- Design the casing of a 2.5 kg barbell plate for home use; 40,000 a year.
- It is filled with cement grout of 2.4 kg a litre, which sets inside. Finished weight within 5%.
- It slides on a 30 mm bar; the standard bore is 31 mm.
- On the bar it sits outside two 5 kg plates of 250 mm diameter, and should be smaller, so that those meet the floor first. Two of these plates and a 19 mm wide collar share the remaining 215 mm.
- The filling hole is closed by a plug with a 28 mm head and a spigot 23.8 mm in diameter and 5 mm deep.
- It gets set down hard on indoor floors, which it must not mark.

About a litre of grout is needed. A disc of 200 x 40 mm with a 2 mm wall holds some 2.38 kg; with roughly 0.16 kg of casing and plug it comes to 2.54 kg. It stays 25 mm clear of the floor when the 250 mm plates touch, and two take up only 80 mm of the bar.

I blow mould it in HDPE, which makes a closed hollow in one shot, takes knocks and is kind to floors. The process shapes the outside. The rim is crowned by 1.5 mm and the bore opens by 1 degree each way from the middle, so both halves of the mould release; the bore is 31 mm at its tightest. The edges are rounded, 7 mm at the rim and 3 mm at the bore, to keep the wall from thinning there.

A band sunk by 1.5 mm on each face gives a bulge room before it meets the next plate. The 28 mm neck in the rim ends flat, as a seat for the plug's head.

CAD program (FreeCAD, mm):

```python
"""Small plate."""

from math import radians, tan

import FreeCAD as App
import Part
from FreeCAD import Vector

PLATE_BORE = 31  # for standard 30 mm bars
SMALL = dict(d=200, t=40, hub=82, band=138)  # 2.5 kg
PLATE_EDGE, PLATE_CROWN, BORE_EDGE, BORE_DRAFT, BAND_DEEP, BAND_SLOPE = 7, 1.5, 3, 1, 1.5, 0.8
SHELL = 2
NECK_D = 28
FILL_DEEP = 5


def plate_body(d, t, hub, band, inset=0):
    """A plate's solid form about z, set in by inset, with its filling neck toward +x."""
    face, bore = t / 2, PLATE_BORE / 2
    side = [(bore, 0), (bore + face * tan(radians(BORE_DRAFT)), face), (hub / 2, face), (hub / 2 + BAND_SLOPE, face - BAND_DEEP),
            (band / 2 - BAND_SLOPE, face - BAND_DEEP), (band / 2, face), (d / 2 - PLATE_CROWN, face), (d / 2, 0)]
    outline = side + [(x, -z) for x, z in side[-2:0:-1]] + side[:1]
    section = Part.makePolygon([Vector(x, 0, z) for x, z in outline])
    if inset:
        section = section.makeOffset2D(-inset)
    body = Part.Face(section).revolve(Vector(0, 0, 0), Vector(0, 0, 1), 360)
    for end, radius in ((min, BORE_EDGE), (max, PLATE_EDGE)):
        rings = [e for e in body.Edges if isinstance(e.Curve, Part.Circle)
                 and abs(abs(e.CenterOfMass.z) - (face - inset)) < 1e-4]
        ring_r = end(e.Curve.Radius for e in rings)
        body = body.makeFillet(radius - inset, [e for e in rings if abs(e.Curve.Radius - ring_r) < 1e-4])
    neck = Part.makeCylinder(NECK_D / 2 - inset, 2 * FILL_DEEP,
                             Vector(d / 2 - 2 * FILL_DEEP, 0, 0), Vector(1, 0, 0))
    body = body.fuse(neck).removeSplitter()
    if inset:  # the wall turns into the neck
        cone = Part.makeCone(NECK_D / 2, NECK_D / 2 - inset, inset,
                             Vector(d / 2 - PLATE_CROWN - inset, 0, 0), Vector(1, 0, 0))
        body = body.fuse(cone).removeSplitter()
    return body


size = SMALL

result = plate_body(**size).cut(plate_body(**size, inset=SHELL)).removeSplitter()
Part.show(result)
```
